Behind a delivery robot's rear shell, the battery slides out through an opening in a steel wall. This part closes it and keeps the pack in. Datum: the opening's centre, on the wall's outer face.

- Opening: 142 wide, 108 high.
- M4 threads in the wall at x = ±80, z = +31 and -25.
- Room on the wall: x = ±87.5 (a switch), z = -55 (the bumper's rail) to +63 (the charging contacts).
- The pack ends 4 mm inside the wall's outer face. A foam pad, 120 x 30 and glued on at z = -30, fills the gap.
- Load: 50 N on the pad, the pack's weight when the robot lies on its back.
- Removed with a hex key at each battery change.
- 300 a year.

A flat plate does this job, so it is laser-cut from 1.9 mm 5052-H32 and needs no tool and no fold.

At 172 x 114 mm it overlaps the opening by 15 mm at each side, where the screws are, and by 6 mm at the top. The bumper's rail leaves no room below, so the lower edge lies level with the opening's and 1 mm above the rail. That edge doesn't seal, but the shell covers it.

The pad spreads 50 N over 120 mm of the 160 mm span, so the moment is 25 x (80 - 30) = 1,250 N mm. The pad sits low, so I count only the lower 55 mm: 1,250 / (55 x 1.9² / 6) = 38 MPa, far below what this alloy bears.

Four 4.5 mm holes give the M4 screws some play, and the corners are rounded to 6 mm for the hand that takes it off.

The model, in CadQuery:

```python
"""Battery hatch, drawn lying flat: its height runs along y, and its back is z = 0.

The origin is the plate's centre, 3 mm above the opening's.
"""

import cadquery as cq

SHEET = 1.9
CLEAR = {2: 2.4, 3: 3.4, 4: 4.5, 5: 5.5, 6: 6.6, 8: 9}  # ISO 273 medium clearance holes
HATCH = (172, 114, 6)
HATCH_HOLES = (160, 56)

width, height, corner = HATCH

result = (
    cq.Workplane("XY")
    .box(width, height, SHEET, centered=(True, True, False))
    .edges("|Z")
    .fillet(corner)
    .faces(">Z")
    .workplane(origin=(0, 0, SHEET))
    .rarray(*HATCH_HOLES, 2, 2)
    .hole(CLEAR[4])
)
```
